The hose-side half of a one-way valve, this piece carries the hose, closes against a rubber flap and locks to the pump-side half, from which a quarter turn must free it to admit air. Zero is the end of that half's 13.9 mm spigot, positive towards the hose. Round the spigot are two opposite right-hand ridges, 15.9 mm across, 3 mm lead, centred at -1.9 mm and cut off square at 11.6 mm wide; its 19 mm body begins at -4.5 mm. In its end sits a silicone disc, 12.2 mm across, whose rim stands 0.4 mm proud and must be pressed flush; its 6.4 mm flap then faces you at -0.3 mm. The hose is silicone, 5 mm bore and 8 mm outside. It is washed often and sees 85 kPa of vacuum; 30,000 a year.

Hose barb, valve seat and lock suit one injection moulding in polypropylene, with the whole seat formed by one piece of steel.

The flat floor at zero presses the disc's rim. In its middle a land, 3.7 to 5.2 mm across, stands 0.4 mm proud and bends the flap by 0.1 mm, so the flap rests shut.

A skirt of 16.2 mm bore surrounds the spigot. Two lugs inside it, 60 degrees long and 14.3 mm across, pass beside the ridges and then catch behind them by 0.8 mm a side. A quarter turn moves the halves 0.75 mm apart, more than the rim's 0.4 mm squeeze, so air enters at once.

Two windows in the floor let the mould reach the backs of the lugs, and water rinse them. They lie outside the disc's rim and so do not leak. The 12 mm barb has 6.4 mm crests, 28% over the hose's bore.

The model, in FreeCAD:

```python
"""Valve seat. Z points towards the hose, and the brief's zero, the spigot's end, is at z = 10 (VALVE_FLOOR)."""

import FreeCAD as App
import Part
from FreeCAD import Vector
from math import cos, radians, sin, tan

DRAFT = 1  # degrees
BORE_DRAFT = 0.55  # degrees, on the core pin that forms the passage
TUBE_ID = 5
BARB_L, BARB_ROOT_D, BARB_CREST_D, BARB_TEETH, BARB_STEP, PASSAGE_D = 12, 5.4, 6.4, 2, 3.5, 3.4
VALVE_BODY_D = 19
VALVE_SEAM = 5.5
VALVE_L = 12
SKIRT_BORE = 16.2
LUG_D = 14.3
LUG_Z = 6.9
VALVE_LEAD = 3
VALVE_FORM = (0.9, 20, 0.3)
LUG_ANGLE = 60
DISC_T = 1
DISC_RIM_T = 2
DISC_SQUEEZE = 0.4
VALVE_FLOOR = 10
SEAT_D = 5.2
FLAP_PRELOAD = 0.1
CLAMP_Z = VALVE_FLOOR - DISC_RIM_T + DISC_SQUEEZE
DISC_Z = (CLAMP_Z + VALVE_FLOOR) / 2
ORIGIN, Z_AXIS = Vector(0, 0, 0), Vector(0, 0, 1)


def taper(length, angle=DRAFT):
    return length * tan(radians(angle))


def turned(corners, angle=360):
    """A round piece, or so many degrees of it, from its section's corners (r, z)."""
    points = [Vector(x, 0, z) for x, z in [*corners, corners[0]]]
    return Part.Face(Part.makePolygon(points)).revolve(ORIGIN, Z_AXIS, angle)


def rim(shape, radius, z):
    """Picks the circular edge of this radius at height z."""
    circles = [e for e in shape.Edges if isinstance(e.Curve, Part.Circle)]
    return [e for e in circles if abs(e.Curve.Radius - radius) < 1e-3 and abs(e.Curve.Center.z - z) < 1e-3]


def ridge(root_d, crest_d, form, lead, angle):
    """So many degrees of a right-hand ridge from root_d in to crest_d, with a rounded crest."""
    crest, flank, radius = form
    half = crest / 2 + taper(abs(crest_d - root_d) / 2, flank)
    bend = radians(90 - flank) / 2  # half the turn from flank to crest
    trim = radius * tan(bend)  # what the rounding takes off each side of a corner
    upper = [
        (root_d / 2, half),
        (crest_d / 2 + trim * cos(radians(flank)), crest / 2 + trim * sin(radians(flank))),
        (crest_d / 2 + radius * (1 - cos(bend)), crest / 2 - trim + radius * sin(bend)),
        (crest_d / 2, crest / 2 - trim),
    ]
    a, b, c, d = [Vector(x, 0, -z) for x, z in upper]
    h, g, f, e = [Vector(x, 0, z) for x, z in upper]
    profile = Part.Wire([
        Part.LineSegment(a, b).toShape(),
        Part.Arc(b, c, d).toShape(),
        Part.LineSegment(d, e).toShape(),
        Part.Arc(e, f, g).toShape(),
        Part.LineSegment(g, h).toShape(),
        Part.LineSegment(h, a).toShape(),
    ])
    helix = Part.Wire(Part.makeHelix(lead, lead * angle / 360, root_d / 2))
    return helix.makePipeShell([profile], True, True)


def lugs(root_d, crest_d, angle, z):
    """Two short lengths of the valve's thread, with their middles on the y axis at height z."""
    lug = ridge(root_d, crest_d, VALVE_FORM, VALVE_LEAD, angle).translated(Vector(0, 0, z - VALVE_LEAD * angle / 720))
    return [lug.rotated(ORIGIN, Z_AXIS, side - angle / 2) for side in (90, -90)]


def barb(z):
    """Corners of a barb for 5 mm hose, from its shoulder at z to its tip's bore."""
    teeth = [(d / 2, z + BARB_L - k * BARB_STEP) for k in range(BARB_TEETH, 0, -1) for d in (BARB_ROOT_D, BARB_CREST_D)]
    return [(BARB_CREST_D / 2, z), *teeth, (TUBE_ID / 2, z + BARB_L), (PASSAGE_D / 2, z + BARB_L)]


def lug_windows():
    """Openings in the valve seat's floor, through which the backs of its lugs are moulded and rinsed"""
    inner, outer, angle = LUG_D / 2 - 0.15, SKIRT_BORE / 2 + 0.1, LUG_ANGLE + 4
    window = turned([(inner, LUG_Z), (outer, LUG_Z), (outer + 0.1, VALVE_L + 1), (inner - 0.1, VALVE_L + 1)], angle)
    return [window.rotated(ORIGIN, Z_AXIS, side - angle / 2) for side in (90, -90)]


r, bore, mouth, land = VALVE_BODY_D / 2, SKIRT_BORE / 2, VALVE_SEAM + 0.2, DISC_Z + DISC_T / 2 - FLAP_PRELOAD
seat = turned([(PASSAGE_D / 2 + taper(VALVE_L + BARB_L - land, BORE_DRAFT), land), (SEAT_D / 2, land), (SEAT_D / 2 + 0.3, VALVE_FLOOR), (bore, VALVE_FLOOR),
               (bore + 0.05, mouth), (r, mouth), (r - 0.1, VALVE_L), *barb(VALVE_L)])
# Turn the seam of the round faces into a window, just clear of its lug
seat = seat.rotated(ORIGIN, Z_AXIS, 90 + LUG_ANGLE / 2 + 1)
seat = seat.makeFillet(0.4, rim(seat, bore, VALVE_FLOOR))
seat = seat.makeFillet(0.8, rim(seat, r - 0.1, VALVE_L))
seat = seat.makeFillet(0.4, rim(seat, BARB_CREST_D / 2, VALVE_L))
for window in lug_windows():
    seat = seat.cut(window)
for lug in lugs(SKIRT_BORE + 0.4, LUG_D, LUG_ANGLE, LUG_Z):
    seat = seat.fuse(lug)

result = seat
Part.show(result)
```
